Where a robot's cable leaves the top of its station, it rubs in the throat of a painted funnel, which needs a wear-proof lining; 200,000 a year. The throat is 15.0 mm across at its lower end (z −22, where its wall is 2 mm thick) and 14.8 at z −16, and above that it opens slowly to 15.2 at z −7.5. The cable is 5 mm thick, and an 8 mm plug on its end must pass once at assembly. It can leave in any direction, pulling upward with up to 69 N when a fall is caught. For storage it lies down toward the front, into a slot 7 mm wide. The lining can be fitted from below.

The eyelet goes in from below, up to a flange. The cable slides through it, so even a fall lifts it with a few newtons only. What loads it is the bend: a cable that turns by 60° over its top presses it down with 69 × (1 − cos 60°) = 35 N, away from the flange's seat. The flange is 19 mm across and 1.5 mm thick. The body is 15.06 mm at its foot and tapers with the throat, which gives 0.06 mm of grip. That holds it during assembly, but two moulded parts can vary by as much, so the grip can't be trusted with the 35 N. The flange must also be glued to the end of the throat, where 35 N on 107 mm² is only 0.3 MPa.

Moulded PA6 resists the rubbing of the jacket and is kind to it. The bore is 8.2 mm at its narrowest, which just lets the 8 mm plug through. Below, it flares to 13 mm, so the cable coming off the reel meets a slope instead of an edge. The blunt corner where the flare meets the bore is rounded by 2 mm.

On top a collar carries the bore on up to z −7.5. Guides on the rear half alone would leave the cable to rub on 8.5 mm of painted throat when it is pulled toward the front. The collar is 14.6 mm across at z −16 and 14.3 at its top, so it passes the throat's narrowest 14.8 from below.

At the front the collar has a gap, through which the cable drops into its storage slot. The slot is 7 mm wide at its mouth, but its sides lean in to 5.6 at z −16. The gap is therefore 6.1 mm wide there and 6.4 at the top: a gap of 7 would bare 0.7 mm of painted throat on each side, and this one bares 0.3 at most. The body is round, so nothing on it keeps the gap in line with the slot, and an eyelet turned by 7° leaves only 5.0 mm, in which the cable jams. The press tool therefore needs a blade that stands in the slot and guides the gap as the eyelet comes up.

The edges over which the cable bends, at the collar's top and on the gap's floor, are rounded by 2 mm, and the upright corners between bore and gap by 3. Beyond the throat the slot's own sides are out of the eyelet's reach, and a cable pulled forward and to one side can still rub there. The funnel's designer is asked to keep the paint off them, and to round their upper edges, which are square, by 1 mm.

The part in CadQuery (millimetres):

```python
"""Cable eyelet. Pressed in from below, up to its flange, and glued there. A collar lines the throat, with a gap toward the cable's storage slot. The station's back is toward +y."""

import math
import cadquery as cq

DRAFT = 1
EYELET_D = 15
EYELET_Z = (-22, -16)
COUPLER_D = 8
COLLAR_TOP, COLLAR_GAP = -7.5, 6
BEND_R = 2  # of the edges over which the cable bends

r, bore, (foot, top) = EYELET_D / 2 + 0.03, COUPLER_D / 2 + 0.1, EYELET_Z

body = (
    cq.Workplane("XZ")
    .polyline([
        (r - 0.4, top),
        (r - 0.1, top - 0.3),
        (r, foot),
        (r + 2, foot),
        (r + 2, foot - 1.5),
        (r - 1, foot - 1.5),
        (bore, foot + 1),
        (bore + 0.1, top),
    ])
    .close()
    .revolve(360, (0, 0, 0), (0, 1, 0))
    .edges("%CIRCLE")
    .filter(lambda e: e.radius() < bore + 0.2)
    .fillet(BEND_R)
)

# The collar starts below the body's rounded upper edge, which stays open in the gap
collar_z = top - BEND_R - 0.5
ring = (
    cq.Sketch()
    .circle((EYELET_D - 0.3) / 2)
    .circle(bore + 0.1, mode="s")
    .push([(0, -EYELET_D / 2)])
    .rect(COLLAR_GAP, EYELET_D, mode="s")
    .reset()
    .clean()
    .vertices(cq.selectors.BoxSelector((-bore, -bore, -1), (bore, -1, 1)))
    .fillet(3)
)
collar = (
    cq.Workplane("XY", origin=(0, 0, collar_z))
    .placeSketch(ring)
    .extrude(COLLAR_TOP - collar_z, taper=DRAFT)
)

eyelet = (
    body.union(collar)
    .faces(">Z")
    .edges()
    .filter(lambda e: math.hypot(*e.positionAt(0.5).toTuple()[:2]) < r - 1)  # all but the outer edge
    .fillet(BEND_R)
)

result = eyelet
```
